A compression spring holds up each hanging leg of an exoskeleton, and this part must hold the spring down, guard it from fingers and clothing, and let a fitter compress it with ordinary tools. The datum is a flat pad on the waist beam with a 26 mm hole for the spring and an M4 thread 18.3 mm to each side of its centre, all right through the 6 mm of metal there, with free room below for the screws' ends; the spring is 21 mm across, stands on a seat 23 mm below the pad, the floor of a 6 mm deep pocket in the swinging hip link, and is 60 mm long when free and 43 mm when fitted. It pushes with 300 N at rest and about 440 N when the leg swings 16°, leaning a little as it does so; the part is used outdoors, and 100 are needed a year.

The fitted spring ends 43 − 23 = 20 mm above the pad, so the guard is a closed cup of that inside height with a flange.

All of it but the screw holes is round, so it is turned from 6061 bar and drilled. The top 2 mm inside is 21.5 mm wide and centres the spring. Below that the bore opens to 27.4 mm, and through the flange it widens to 30 mm at the pad, so that the coils have room to lean. A plain 26 mm, like the hole in the beam, leaves them 2.5 mm on each side. That is too little for the full swing: the pocket's mouth lies 29 mm beside the leg's pivot and 10 mm above it, so at 16° it moves 29 × (1 − cos 16°) + 10 × sin 16° = 3.9 mm toward the pivot, and the coils just above it rub on the edge of the beam's hole. They also leave the pocket at a slant of 16°, 9.4 mm below the pad, and stand upright again only in the cup's top, 27.4 mm higher. At the fraction u of that height, a smooth curve between the two lies 3.9 × (1 − u)² × (1 + 2u) + 27.4 × tan 16° × u × (1 − u)² mm out: up to 4.5 mm in the beam's hole, 4.0 mm at the pad and 3.0 mm at the top of the flange. The cup leaves the coils 4.5 mm at the pad and 3.2 mm at the top of the flange. The beam's designer is asked to lengthen the hole by 3 mm toward the pivot, which leaves them 5.5 mm there; without that they still rub on its edge. The curve leaves out the spring's thrust, so the first cup must be tried through the full swing. The side wall is 0.8 mm, as the screws' heads leave no room for more, and bears 6 MPa at 440 N; the top is 2 mm.

The flange is 45 mm across and 4 mm thick. Each screw carries 220 N at most, and its 7 mm head just clears the wall. The free spring holds the flange 17 mm off the pad. An M4 × 25 screw therefore catches 25 − 4 − 17 = 4 mm of thread, and the two screws draw the spring down without a press.

Tumbling rounds the edges that hands and clothing may touch, and black anodising protects them.

The part in FreeCAD (millimetres):

```python
"""Spring cup. It guards the hip spring, and its two long screws draw that down"""

import FreeCAD as App
import Part
from FreeCAD import Vector

CUP_FACE = 27
HIP_SPRING = {"wire": 3, "outer": 21, "active_coils": 8, "free_length": 60, "fitted_length": 43}
SPRING_SEAT = 4
CUP_FLANGE = 4
CUP_BORE = 27.4
CUP_MOUTH = 30  # at the pad, where the coils lean out farther
CUP_WALL = 0.8
CUP_SCREWS = [(0, -18.3), (0, 18.3)]
CLEAR = {2: 2.4, 2.5: 2.9, 3: 3.4, 4: 4.5, 5: 5.5, 6: 6.6, 10: 11}


def turned(profile):
    """A body of revolution about Z from (radius, z) corners."""
    points = [Vector(r, 0, z) for r, z in profile]
    face = Part.Face(Part.makePolygon(points + points[:1]))
    return face.revolve(Vector(0, 0, 0), Vector(0, 0, 1), 360)


def bore(shape, points, d, z0, z1):
    """Holes from their mouth at z0 up to z1."""
    return shape.cut([Part.makeCylinder(d / 2, z1 - z0, Vector(x, y, z0)) for x, y in points])


r, seat, top = CUP_BORE / 2, HIP_SPRING["outer"] / 2 + 0.25, SPRING_SEAT + HIP_SPRING["fitted_length"] - CUP_FACE
part = turned([(0, top), (seat, top), (seat, top - 2), (r, top - 5), (r, CUP_FLANGE), (CUP_MOUTH / 2, 0), (22.5, 0), (22.5, CUP_FLANGE),
               (r + CUP_WALL, CUP_FLANGE), (r + CUP_WALL, top + 1), (r + CUP_WALL - 1, top + 2), (0, top + 2)])
part = bore(part, CUP_SCREWS, CLEAR[4], 0, CUP_FLANGE)

result = part
Part.show(result)
```
